This is the right side member of a wheeled frame for a child's walking aid; measured forward from the rear castor's upright axis and up from the floor, it stands on the castor's 60 mm sleeve at 273 mm and houses a sliding front leg, a flat oval tube 42 mm high and 22 mm wide, level at 414 mm, with a 1.2 mm liner and 0.3 mm of play round it. On the side toward the middle it takes an 8 mm stop pin at 96 mm, an M8×1 switch at 254 mm (408.5 mm high), and M10×1 screws at 310 and 335 mm; a 35 mm cross tube meets it at 76 mm and a 28 mm tube from below at 351 mm, where the bending reaches 100 N m. Sixty are needed a year, for indoor use.

The leg with its liner and play needs a bore of 45 by 25 mm. A flat oval tube of 50 by 30 by 2.5 mm gives exactly that, and standing on edge it is stiff against the wheel's load: 100 N m over a section modulus of 3,340 mm³ is 30 MPa.

One tube does the whole job. It runs level from its mouth at 370 mm, 35 mm past the last screw, then turns down through two bends and ends upright on the castor's sleeve. Bending on edge stretches the outside hard, so the centre radius is 75 mm, one and a half times the depth, and the 6061 is bent soft, then solution-treated and quenched before welding, and aged after it. Ageing alone would leave it soft, with a yield of only about 55 MPa.

The holes go through the inner wall only. They sit on or near mid-height of the flat side, where bending stress is lowest. Those for the M10 screws are 10.5 mm, so their threads can sit in seats welded on outside.

The part in OpenSCAD (millimetres):

```openscad
// Right arch.

$fn = 96;

ARCH_Z = 414;
ARCH_MOUTH = -370;  // along the arch, from the rear castor
LEG_PIN_Y = -335;
LEG_GIB_Y = -310;
ARCH_TUBE = [50, 30, 2.5];  // depth, width, wall
ARCH_BEND = 75;
REAR_SLEEVE_Z = 273;
ARCH_PATH = [[ARCH_MOUTH, ARCH_Z], [-24, ARCH_Z], [0, 312], [0, REAR_SLEEVE_Z]];  // y, z
LEG_END = -110;
LEG_TRAVEL = 150;  // the front legs latch in two places only: pushed in for transport, and drawn right out for use
LEG_STOP_D = 8;
LEG_SWITCH = [LEG_END - LEG_TRAVEL + 6, ARCH_Z - 5.5];  // y, z, under the index holes; the leg's tube clears it only when right out
LEG_PLUG_L = 10;
LEG_STOP_Y = LEG_END + LEG_PLUG_L + LEG_STOP_D / 2;
BEND_STEP = 1.5;  // degrees per facet along a bend
eps = 0.01;

function along(a) = [cos(a), sin(a)];
function heading(p, q) = atan2(q[1] - p[1], q[0] - p[0]);

// Stations [point, heading] around a corner at p, from heading a to heading b.
function corner(p, a, b, r) =
    let (
        turn = b - a,
        s = sign(turn),
        steps = ceil(abs(turn) / BEND_STEP),
        start = p - r * tan(abs(turn) / 2) * along(a),
        centre = start + s * r * along(a + 90)
    )
    [for (i = [0 : steps])
        let (h = a + turn * i / steps)
        [centre - s * r * along(h + 90), h]];

// Lines through the points, with an arc at each corner; both ends run on by over.
function rounded(points, r, over = 0) =
    let (
        last = len(points) - 1,
        a = heading(points[0], points[1]),
        b = heading(points[last - 1], points[last])
    )
    concat(
        [[points[0] - over * along(a), a]],
        [for (k = [1 : last - 1])
            each corner(points[k], heading(points[k - 1], points[k]),
                        heading(points[k], points[k + 1]), r)],
        [[points[last] + over * along(b), b]]
    );

// Flat-oval outline, its depth along the second axis.
function oval(depth, width) =
    let (r = width / 2, h = (depth - width) / 2, n = $fn / 2)
    concat(
        [for (i = [0 : n]) [r * cos(180 * i / n), h + r * sin(180 * i / n)]],
        [for (i = [0 : n]) [-r * cos(180 * i / n), -h - r * sin(180 * i / n)]]
    );

// Solid of the outline drawn along the stations, which lie in the YZ plane.
module sweep(outline, stations) {
    n = len(outline);
    m = len(stations);
    polyhedron(
        points = [for (s = stations, p = outline)
            let (q = s[0] + p[1] * along(s[1] + 90))
            [p[0], q[0], q[1]]],
        faces = concat(
            [[for (i = [n - 1 : -1 : 0]) i]],
            [for (k = [0 : m - 2], i = [0 : n - 1])
                let (j = (i + 1) % n)
                [k * n + i, k * n + j, (k + 1) * n + j, (k + 1) * n + i]],
            [[for (i = [0 : n - 1]) (m - 1) * n + i]]
        ),
        convexity = 6
    );
}

// Flat-oval tube (depth, width, wall) on edge, along a path.
module bent_tube(path, bend, size) {
    difference() {
        sweep(oval(size[0], size[1]), rounded(path, bend));
        sweep(oval(size[0] - 2 * size[2], size[1] - 2 * size[2]), rounded(path, bend, eps));
    }
}

module pin(y, z, d, length) {
    translate([0, y, z])
        rotate([0, 90, 0])
            cylinder(d = d, h = length);
}

difference() {
    bent_tube(ARCH_PATH, ARCH_BEND, ARCH_TUBE);

    // for the front leg's index pin, gib screw and stop
    for (hole = [[LEG_PIN_Y, 10.5], [LEG_GIB_Y, 10.5], [LEG_STOP_Y, LEG_STOP_D + 0.1]])
        pin(hole[0], ARCH_Z, hole[1], 20);

    // M8 x 1 for the leg's switch
    pin(LEG_SWITCH[0], LEG_SWITCH[1], 8, 20);
}
```
